Between the load spring and the force cell of our scratch tester sits a body that passes the load straight down and is held from behind by the sliding tool arm. A weak spring balances the whole slide, so the body may weigh 0.25 kg at most. One a year.

The datum is the tool's axis at the body's underside; the top is 30 mm up.

- Top: a spring seat 25.9 mm across, to lie 3 mm deep; a lift plate with M3 screws at 19 mm sideways and 9 mm front and back.
- Underside: a flange with a 20 mm spigot 2 mm long and M4 screws at 21.5 mm sideways and 13 mm front and back.
- Arm: a flat face 24 mm behind the axis, with M4 threads 10 mm either side, 8 and 21 mm up, 10 mm deep.

The axial load is 200 N in work and 600 N in a fault. Drag of 50 N acts sideways, 48 mm below the datum.

Spring and cell share one axis, so the normal load goes through the body as plain compression. The arm's screws take the drag: 50 x 62.5 = 3,100 Nmm about their middle, which the friction of four M4 screws holds.

Weight decides the material. In aluminium the body weighs about 0.18 kg; in steel it would be 0.53 kg, over the limit.

It is turned to 58 mm, then milled for the flat, the seats and the holes. The flange's M4 threads lie 25.1 mm from the axis, so this diameter leaves 1.9 mm of wall outside them. The top seat is 26 mm wide and 3 mm deep. The lower one is 2.5 mm deep, so the flange's face seats before its spigot.

The arm's screws come from the front, in counterbores that leave 42 mm of grip. A 50 mm screw then enters the arm by 8 mm. The top edge has a 2 mm chamfer.

CAD program (CadQuery, mm):

```python
"""Tool housing."""

import cadquery as cq


def grid(xs, ys):
    """All points with these coordinates."""
    return [(x, y) for x in xs for y in ys]


def pair(half, middle=0):
    return middle - half, middle + half


PITCH = {2: 0.4, 3: 0.5, 4: 0.7, 5: 0.8, 6: 1, 8: 1.25}
CLEARANCE = {2: 2.4, 3: 3.4, 4: 4.5, 5: 5.5, 6: 6.6, 8: 9}
COUNTERBORE = {3: 6, 4: 8, 5: 10, 6: 11}
LEAD_IN = 0.5
SEAT_D = 26
LOWER_RECESS = 3
LIFT_PLATE_SCREWS = (pair(19), pair(9))
TOOL_D, TOOL_H, TOOL_FLAT = 58, 30, 24
TOOL_SCREW_X, TOOL_SCREW_Z, TOOL_GRIP = 10, (8, 21), 42
FLANGE_SPIGOT_D = 20
FLANGE_SPIGOT_L = 2
FLANGE_SCREWS = (pair(21.5), pair(13))
CHAMFER = 2

TOP = cq.Plane(origin=(0, 0, TOOL_H), xDir=(1, 0, 0), normal=(0, 0, 1))
BOTTOM = cq.Plane(origin=(0, 0, 0), xDir=(1, 0, 0), normal=(0, 0, -1))
FRONT = cq.Plane(origin=(0, -TOOL_D / 2, 0), xDir=(1, 0, 0), normal=(0, -1, 0))


def tapped(body, plane, points, m, depth):
    """Blind threads; the core hole runs three pitches deeper."""
    for d, length in ((m, depth), (m - PITCH[m], depth + 3 * PITCH[m])):
        body = body.copyWorkplane(cq.Workplane(plane)).pushPoints(points).hole(d, length)
    return body


# Round body with both seats and their lead-in chamfers
spigot_depth = FLANGE_SPIGOT_L + 0.5
housing = (
    cq.Workplane("XZ")
    .polyline([
        (0, spigot_depth),
        (FLANGE_SPIGOT_D / 2, spigot_depth),
        (FLANGE_SPIGOT_D / 2, LEAD_IN),
        (FLANGE_SPIGOT_D / 2 + LEAD_IN, 0),
        (TOOL_D / 2, 0),
        (TOOL_D / 2, TOOL_H - CHAMFER),
        (TOOL_D / 2 - CHAMFER, TOOL_H),
        (SEAT_D / 2 + LEAD_IN, TOOL_H),
        (SEAT_D / 2, TOOL_H - LEAD_IN),
        (SEAT_D / 2, TOOL_H - LOWER_RECESS),
        (0, TOOL_H - LOWER_RECESS),
    ])
    .close()
    .revolve(360, (0, 0, 0), (0, 1, 0))
)

# Flat at the back
housing = housing.cut(
    cq.Workplane("XY", origin=(0, TOOL_FLAT, 0))
    .box(TOOL_D, TOOL_D - TOOL_FLAT, TOOL_H, centered=(True, False, False))
)

# Counterbored screws from the front
housing = (
    housing.copyWorkplane(cq.Workplane(FRONT))
    .pushPoints(grid(pair(TOOL_SCREW_X), TOOL_SCREW_Z))
    .cboreHole(CLEARANCE[4], COUNTERBORE[4], TOOL_D / 2 + TOOL_FLAT - TOOL_GRIP, TOOL_D)
)

housing = tapped(housing, TOP, grid(*LIFT_PLATE_SCREWS), 3, 7.5)
housing = tapped(housing, BOTTOM, grid(*FLANGE_SCREWS), 4, 10)

result = housing
```
